The middle of a power chuck's face is open to its sliding drive. A removable cover has to keep chips and coolant out while 45 mm bar passes through. Depths are from the chuck's front face.

- Seat: recess 82 mm in diameter, 7 mm deep, with four M5 threads on a 71 mm circle at 60, 120, 240 and 300° from the jaw line. The front must be flush.
- Two opposed jaws: their raised faces come within 34.8 mm of the axis. A lower step, at depth 7.3 mm, runs in under the cover and starts 32 mm from the axis when open and 28.3 mm when shut.
- Behind the seat: a 57 mm bore to depth 24 mm.
- Then a sliding plunger with a 56.4 mm bore; its front moves between depths 24 and 40 mm.
- Inside the plunger, a nut with a 52 mm bore comes forward to depth 45 mm.
- Speed: 5,000 rpm. Quantity: 600 a year.

A flat plate would leave the plunger's front open, so the cover carries a sleeve that dips into the plunger's bore. The sleeve ends at depth 44. With the plunger fully back it still overlaps by 4, and with the nut fully forward it stays 1 clear.

Its outside is 55.6, for a 0.4 gap all round, and its bore is 52 to match the nut, which leaves a 1.8 wall.

The plate is 81.8 across and 7 thick. Two flats, 66 apart, keep it 1.8 clear of the raised jaw faces when shut, and it still overlaps the lower steps by 1 when open. The M5 heads sink into seats 5.2 deep, with 1.8 of plate under them.

Flange and sleeve are one piece, turned from C45 tube. The flats and screw seats are milled, and the cover is blackened.

The part in CadQuery (millimetres):

```python
"""Chip cover."""

from math import cos, radians, sin
import cadquery as cq

CLEAR = {5: 5.5, 6: 6.6, 8: 9, 12: 13.5}
EDGE = 0.5  # small chamfers
CHAMFER = 1
THROUGH_D = 52
CROSS_ANGLES = (60, 120, 240, 300)  # cover screws, from the jaw line along x
COVER_D, COVER_T, COVER_FLATS = 82, 7, 66
COVER_PLAY = 0.2
SLEEVE_D, SLEEVE_END = 55.6, -44
COVER_M = 5
COVER_CIRCLE = 71
COVER_SEAT_D = 9
COVER_SEAT_DEPTH = 5.2


def on_circle(d, angles):
    return [(d / 2 * cos(radians(a)), d / 2 * sin(radians(a))) for a in angles]


def turned(*outline):
    """Revolves a half section of (radius, z) points about z."""
    return cq.Workplane("XZ").polyline(outline).close().revolve(360, (0, 0, 0), (0, 1, 0))


r, bore, sleeve = (COVER_D - COVER_PLAY) / 2, THROUGH_D / 2, SLEEVE_D / 2
cover = turned((bore, SLEEVE_END + EDGE), (bore + EDGE, SLEEVE_END), (sleeve - EDGE, SLEEVE_END),
               (sleeve, SLEEVE_END + EDGE), (sleeve, -COVER_T), (r - CHAMFER, -COVER_T), (r, CHAMFER - COVER_T),
               (r, 0), (bore + EDGE, 0), (bore, -EDGE))
# flats clear the master jaws
cover = cover.intersect(
    cq.Workplane("XY", origin=(0, 0, SLEEVE_END)).box(
        COVER_FLATS, COVER_D, -SLEEVE_END, centered=(True, True, False)
    )
)
cover = (
    cover.faces(">Z").workplane(origin=(0, 0, 0))
    .pushPoints(on_circle(COVER_CIRCLE, CROSS_ANGLES))
    .cboreHole(CLEAR[COVER_M], COVER_SEAT_D, COVER_SEAT_DEPTH)
)

result = cover
```
